A table robot weighing under 100 g is pushed along by this single tyre, which must grip a smooth table yet slip harmlessly if the robot is held. It fits a hard plastic hub with a seat 9 mm across and 3.8 mm long, a 10 mm flange at the inner end and an open outer end; fitted, it should roll at 12 to 12.5 mm diameter. The load on it reaches 0.5 N, it turns at about 160 rpm, and the maker needs 50,000 a year, put on by hand without adhesive.

Natural rubber grips a smooth table well and stretches easily over the hub by hand.

The ring is 12 mm across and as wide as the seat, 3.8 mm. Its bore is 8.7 mm, so the 9 mm seat stretches it by 3.4 %. The rubber keeps its volume, and the fitted tyre grows to about 12.2 mm, inside the range.

The stretch has to hold more torque than the table can return. At a friction of 0.8 the table gives 0.5 × 0.8 × 6.1 = 2.4 mN m. A torque test must show that the ring's squeeze holds more than that, so that the tyre slips on the table first.

The outer edges are rounded by 0.3 mm. The tyre is pressed in a shut mould that parts at one shoulder, which keeps the flash line off the tread.

The model, in OpenSCAD:

```openscad
// Tyre. A rubber ring as moulded; on its seat it stands about 0.1 higher all round.

$fn = 96;

WHEEL_D = 12;
TYRE_W = 3.8;
TYRE_SEAT_D = 9;
TYRE_STRETCH = 0.3;
WHEEL_R = 0.3;
diameter = WHEEL_D;
seat_d = TYRE_SEAT_D;
width = TYRE_W;
eps = 0.01;

module tyre() {
    bore_r = (seat_d - TYRE_STRETCH) / 2;

    rotate_extrude()
        intersection() {
            // Outer corners rounded, symmetric about the axis
            offset(r = WHEEL_R)
                offset(delta = -WHEEL_R)
                    translate([-diameter / 2, 0])
                        square([diameter, width]);

            // Keep the rubber outside the bore
            translate([bore_r, -eps])
                square([diameter / 2 - bore_r + eps, width + 2 * eps]);
        }
}

tyre();
```
